At each end of a servo motor's stator core, something must keep the coils off the steel and away from the rotor. One part is to serve both ends: 60,000 a year. Datum: the core's end face, on the shaft's axis.

- Core: a ring with a bore of 46.0 mm and twelve flats 24.2 mm from the axis. A tooth 6.4 mm wide stands on each flat. Midway between teeth are notches 2.4 mm wide that start at 23.55 mm.
- Coils slide on from outside. Their opening is 6.5 mm wide and 39.5 mm long, over a core of 35 ± 0.25 mm. Their heads rise about 7 mm.
- A yoke with flats at 32.5 mm is pressed past afterwards.
- The rotor is 45.0 mm across.
- At the rear, a ring board with a bore of 46.4 mm rests 7.0 mm above the core.
- Winding at 125 C, 310 V, impregnated with resin.

Heat, resin and thin arms point to a stiff moulding that keeps its shape: PPS with 40 % glass, injection-moulded and parted at the face that lies on the core.

The base is a star 2 mm thick, with arms as wide as the teeth so that a coil slides over both. Two of them on a 35 mm core make 39 mm, which leaves 0.5 mm in the coil's opening, and 0.25 mm on the longest core. The arms end at 32.4 mm, inside the yoke.

A collar rises to 7 mm and holds the coil heads away from the rotor. Its top carries the ring board. The bore of 46.2 mm stays behind the core's own and clears the rotor by 0.6 mm. At the flats the collar is 1.1 mm thick, with 0.6 degrees of draft.

Three pegs, 2.2 × 1 mm and 2 mm long, enter notches of the core with 0.1 mm of play. Their ends are chamfered to find the way in.

The model, in CadQuery:

```python
"""Stator insulator. Covers one end of the core; its collar keeps the coils from the rotor, and at the rear carries the connection board."""

import math

import cadquery as cq

EDGE_BREAK = 0.3
STATOR_BORE = 46
SLOTS, TOOTH_W, SLOT_TOP, SLOT_BOTTOM, SLOT_R = 12, 6.4, 24.2, 32.5, 0.5
BRIDGE_T = 0.55
HALF_PITCH = 180 / SLOTS
PEGS, PEG_W, PEG_T, PEG_L, PEG_PLAY = 3, 2.2, 1, 2, 0.1  # the pegs enter the core's notches, which start BRIDGE_T outside its bore
INSULATOR_BORE = 46.2
INSULATOR_T = 2
INSULATOR_H = 7
INSULATOR_DRAFT = 0.6
PUNCH_R = 0.25


def from_axis(edge):
    """Distance of an upright edge from the z axis."""
    return math.hypot(edge.Center().x, edge.Center().y)


def ring_corners(to_flat):
    """Corners of the twelve-sided ring, with a flat square to each tooth."""
    radius = to_flat / math.cos(math.radians(HALF_PITCH))
    angles = [math.radians(HALF_PITCH * (2 * i + 1)) for i in range(SLOTS)]
    return [(radius * math.cos(a), radius * math.sin(a)) for a in angles]


def star_plate(bore, reach, thickness):
    """A ring of tooth tips, with twelve teeth that point outward."""
    length = reach - bore / 2
    teeth = (
        cq.Workplane("XY")
        .polarArray(reach - length / 2, 0, 360, SLOTS)
        .rect(length, TOOTH_W)
        .extrude(thickness)
    )
    return (
        cq.Workplane("XY")
        .polyline(ring_corners(SLOT_TOP)).close()
        .extrude(thickness)
        .union(teeth)
        .edges("|Z").filter(lambda e: from_axis(e) > reach)
        .fillet(PUNCH_R)
        .edges("|Z").filter(lambda e: from_axis(e) < SLOT_TOP + 0.5)
        .fillet(SLOT_R)
        .cut(cq.Workplane("XY").circle(bore / 2).extrude(thickness))
    )


plate = star_plate(INSULATOR_BORE, SLOT_BOTTOM - PEG_PLAY, INSULATOR_T)

# the collar's draft is measured from the underside of the plate
slope = math.tan(math.radians(INSULATOR_DRAFT))
foot, top = INSULATOR_T * slope, INSULATOR_H * slope
collar_bore = cq.Solid.makeCone(
    INSULATOR_BORE / 2 + foot,
    INSULATOR_BORE / 2 + top,
    INSULATOR_H - INSULATOR_T,
    pnt=cq.Vector(0, 0, INSULATOR_T),
)
collar = (
    cq.Workplane("XY")
    .workplane(offset=INSULATOR_T)
    .polyline(ring_corners(SLOT_TOP - foot)).close()
    .extrude(INSULATOR_H - INSULATOR_T, taper=INSULATOR_DRAFT)
    .cut(cq.Workplane(obj=collar_bore))
)

pegs = (
    cq.Workplane("XY")
    .polarArray(STATOR_BORE / 2 + BRIDGE_T + PEG_PLAY + PEG_T / 2, HALF_PITCH, 360, PEGS)
    .rect(PEG_T, PEG_W)
    .extrude(-PEG_L)
    .faces("<Z").edges()
    .chamfer(EDGE_BREAK)
)

result = plate.union(collar).union(pegs)
```
